This is the visible face of a tool drawer, and it holds the pull. Datum: z from the underside of the drawer's floor, y rearward from the front end of the drawer body.

- The body is 511.8 mm wide and 92 mm high, with 15 mm weld tabs at its front end.
- Drawers repeat every 107 mm in an opening 539 mm wide. The lowest has a rail at z −9, the highest one at z 103.
- The pull is a 530 mm aluminium extrusion, slid on from one end. Its inner top lies at z 96.1. A heel hooks down behind the face at y 0.45. A groove 1.5 mm wide, centred 19.8 mm ahead of the heel's front face, takes an edge that hangs 11 mm down, and the pull must be locked there endways.
- Fingers need 14 mm behind the pull.
- A locked drawer may be tugged with 200 N.
- Hands touch the edges; oil and damp.
- 30,000 a year.

The pull needs a hanging edge well ahead of the face, so the top folds 19 mm forward and 11 mm down into a ledge. That leaves over 16 mm for fingers behind the pull, and the fold stiffens the face along its full width.

The front is 532 mm wide over its hemmed ends and about 103 mm high, which leaves 3.3 mm at each side and about 4 mm to the next front, less the pull's top wall. The bottom ends in a lip that slants forward, and lip and ends are hemmed because hands reach them.

At each end the ledge's lower edge slants up by 2.5 mm over 6 mm. The slant leads the extrusion on, and its groove is later staked in under these corners to lock it.

The material is 0.61 mm DC01. At 30,000 a year a progressive die trims, hems and forms it. It is spot welded to the body's tabs and powder coated with the drawer.

The model, in FreeCAD:

```python
"""Drawer front.

The origin is at mid-width on the front of the face: 6 mm below the underside of the
drawer's floor and 0.61 mm ahead of the front end of the drawer body.
"""

import math

import FreeCAD as App
import Part
from FreeCAD import Vector

THIN = 0.61
BEND_R = 1  # inside radius
RELIEF = 2.5
FRONT_W, FRONT_H, LIP, LIP_ANGLE, FRONT_HEM = 530, 102, 13, 35, 6
LEDGE, LEDGE_DROP, STAKE_L, STAKE_H = 19, 11, 6, 2.5  # the fold that carries the pull
PULL_UNDER = 0.8


def hem(origin, x_dir, y_dir, t, gap, length):
    """Section of an edge folded back on itself: the crest on y = 0, the first leg from x = 0."""

    def at(x, y):
        return origin + x_dir * x + y_dir * y

    r = t + gap / 2
    return Part.Face(
        Part.Wire(
            [
                Part.makeLine(at(0, -length), at(0, -r)),
                Part.Arc(at(0, -r), at(r, 0), at(2 * r, -r)).toShape(),
                Part.makeLine(at(2 * r, -r), at(2 * r, -length)),
                Part.makeLine(at(2 * r, -length), at(2 * r - t, -length)),
                Part.makeLine(at(2 * r - t, -length), at(2 * r - t, -r)),
                Part.Arc(at(2 * r - t, -r), at(r, -t), at(t, -r)).toShape(),
                Part.makeLine(at(t, -r), at(t, -length)),
                Part.makeLine(at(t, -length), at(0, -length)),
            ]
        )
    )


slope = math.radians(LIP_ANGLE)
sin, cos = math.sin(slope), math.cos(slope)
lip_x, lip_y = LIP * sin, LIP * cos
hem_root = (FRONT_HEM * sin - lip_x, FRONT_HEM * cos)

# ledge for the pull above, hemmed lip below
inside = [(THIN - LEDGE, FRONT_H - THIN), (0, FRONT_H - THIN), (0, lip_y)]
outside = [(-LEDGE, FRONT_H), (THIN, FRONT_H), (THIN, lip_y - THIN * math.tan(slope / 2))]
profile = (
    [(THIN - LEDGE, FRONT_H - LEDGE_DROP)]
    + inside
    + [hem_root, (hem_root[0] + THIN * cos, hem_root[1] - THIN * sin)]
    + outside[::-1]
    + [(-LEDGE, FRONT_H - LEDGE_DROP)]
)
points = [Vector(-FRONT_W / 2, y, z) for y, z in profile]
front = Part.Face(Part.makePolygon(points + points[:1])).extrude(Vector(FRONT_W, 0, 0))
for corners, radius in ((inside, BEND_R), (outside, BEND_R + THIN)):
    middles = [Vector(0, y, z) for y, z in corners]
    edges = [
        e for e in front.Edges if any(e.CenterOfMass.distanceToPoint(m) < 1e-3 for m in middles)
    ]
    front = front.makeFillet(radius, edges)

lip_hem = hem(
    Vector(FRONT_W / 2, -lip_x, 0),
    Vector(0, cos, -sin),
    Vector(0, -sin, -cos),
    THIN,
    THIN,
    FRONT_HEM,
).extrude(Vector(-FRONT_W, 0, 0))

# the ends are hemmed rearward, up to the pull
end_hem = hem(
    Vector(FRONT_W / 2 + 2 * THIN, 3 * THIN, LIP),
    Vector(0, -1, 0),
    Vector(1, 0, 0),
    THIN,
    THIN,
    FRONT_HEM,
).extrude(Vector(0, 0, FRONT_H - LEDGE_DROP - RELIEF - LIP))
front = front.fuse([lip_hem, end_hem, end_hem.mirror(Vector(0, 0, 0), Vector(1, 0, 0))])

# The slanted ends of the ledge's lower edge, which lead the pull on and take its stakes.
x = FRONT_W / 2
corner = [(x, -PULL_UNDER), (x, STAKE_H), (x - STAKE_L, 0), (x - STAKE_L, -PULL_UNDER)]
points = [Vector(px, -LEDGE, FRONT_H - LEDGE_DROP + pz) for px, pz in corner]
ledge_corner = Part.Face(Part.makePolygon(points + points[:1])).extrude(Vector(0, THIN, 0))
front = front.cut(ledge_corner).cut(ledge_corner.mirror(Vector(0, 0, 0), Vector(1, 0, 0)))

result = front.removeSplitter()
Part.show(result)
```
